Two pivot dowels sit in a round nose, and this part must catch them if a press fit lets go. Datum: the nose's axis, in the plane of the dowels.

The dowels are 2 mm thick, stand upright 3 mm either side of the axis, and end 4 mm above and below it, each end tapering to 1.8 mm over its last 0.35 mm. A groove runs round the nose across all four ends: 0.8 mm wide, 11.6 mm at its floor, in a nose of 12.95 mm. A slot 3.5 mm high cuts through the groove on the left and right; the jaws that move in it come out to 5.7 mm from the axis. A collar with a 13 mm bore slides over everything afterwards.

There is no load in normal running. Fitters take the part off with hand tools at each jaw change and put it back over the nose's end. Quantity: 2,000 a year.

One part can cover all four dowel ends if it goes right round, so it is a single open turn of spring wire, bent without any tooling of its own.

The wire is 0.6 mm. That drops into the 0.8 mm groove and makes the ring 12.8 mm outside, so the collar passes with 0.1 mm to spare all round. On the groove's floor it clears the dowels by 0.2 mm at their outer edges, and it stays 0.1 mm off the jaws.

The turn covers 348°. The 12° gap goes underneath, midway between the dowels, which begin 20° from there, so every end stays covered. Both wire ends then rest on the groove's floor; in the slot they would hang free beside the jaws. The wire is bent tighter than it sits, so that it hugs the groove.

The part in FreeCAD (millimetres):

```python
"""Pin ring. Lies captive in its groove, across both ends of both pins.

Drawn as it sits, but laid flat: Z is the nose's axis, z = 0 the plane of the pins, and the gap is beside +X."""

import FreeCAD as App
import Part
from FreeCAD import Vector

RING_WIRE = 0.6
RING_GROOVE_D = 11.6
RING_ARC = 348  # the gap goes underneath on the nose

wire = Part.makeCircle(RING_WIRE / 2, Vector((RING_GROOVE_D + RING_WIRE) / 2, 0, 0), Vector(0, 1, 0))
ring = Part.Face(Part.Wire(wire)).revolve(Vector(0, 0, 0), Vector(0, 0, 1), RING_ARC)

result = ring
Part.show(result)
```
